When someone hauls a pool cleaner up by its hose, 100 N lands on this bearing. The hose connector's flange pulls up against it, and a fixed cap holds it down. Both are ABS.

Heights are from the outer edge of the flange's upper face, z = 0, with the connector at mid-play. The flange is 46.8 mm across. Its face rises inward at 8° to a neck of 40 mm, with a 0.7 mm fillet at the corner. The cap's lip has its flat underside at z 2.85 and a hole of 41.2 mm; the cap's bore round the bearing is 47.4 mm.

The connector turns slowly and without end, and its neck also leans on this bearing. Allow 0.3 to 0.4 mm of lift before contact. It runs in chlorinated, slightly sandy water, without grease.

HDPE suits wet, slow sliding against ABS in chlorine, so this is a small moulded ring, 2.5 mm thick. That leaves 0.35 mm before the flange touches.

Its lower face is coned at 8° like the flange, so they meet over the whole width and not on an edge. Between 42 and 46.8 mm across there are about 335 mm²; 100 N gives 0.30 MPa.

The 40.6 mm bore runs on the neck with 0.3 mm a side and takes the bending. It is slightly smaller than the cap's hole, so the neck touches HDPE first, not the cap. A chamfer at the bore's lower edge, 0.7 mm wide and ending 1.2 mm above the ring's lower outer edge, clears the fillet even when the neck leans its full 0.3 mm under pull: its lower corner then stands 0.1 mm outside the fillet. A chamfer 0.4 mm wide that ends at 0.9 mm clears it only while the neck is centred; when the neck leans, the lower corner overlaps the fillet by about 0.03 mm, and the load lands on that edge. Outside, 47.2 mm leaves 0.1 mm a side in the cap. The mould parts at mid-thickness round the outside only, since a parting line across the bore would leave flash where the neck runs. One core forms cone, chamfer and bore and runs on into the other half, so any flash there stands up into the cap's hole and both working faces stay clean.

The model, in CadQuery:

```python
"""Thrust washer. The swivel's upper bearing: its coned face takes the pull of the hose, and its bore the bending.

z = 0 here is the washer's lower outer edge, which stands at z 0.35 in the brief's heights.
"""

import math
import cadquery as cq

SLIP = 0.2  # how far the washer's rim stands out beyond the flange, a side
RUN = 0.3  # play a side in the water-lubricated bearings
FACE_DRAFT = 8  # slope of the flange's upper face in degrees, which the washer's cone matches
WASHER_T = 2.5
THRUST_R = 23.4
CONNECTOR_R = 20


def lean(length, angle):
    """What a drafted wall gives way over that length."""
    return length * math.tan(math.radians(angle))


WASHER_R = THRUST_R + SLIP

bore = CONNECTOR_R + RUN
# the chamfer under the bore clears the flange's fillet even when the neck leans its full play
washer = (
    cq.Workplane("XZ")
    .polyline([
        (bore + 0.7, lean(THRUST_R - bore - 0.7, FACE_DRAFT)),
        (THRUST_R, 0),
        (WASHER_R, 0),
        (WASHER_R, WASHER_T),
        (bore, WASHER_T),
        (bore, 1.2),
    ])
    .close()
    .revolve(360, (0, 0), (0, 1))
)

result = washer
```
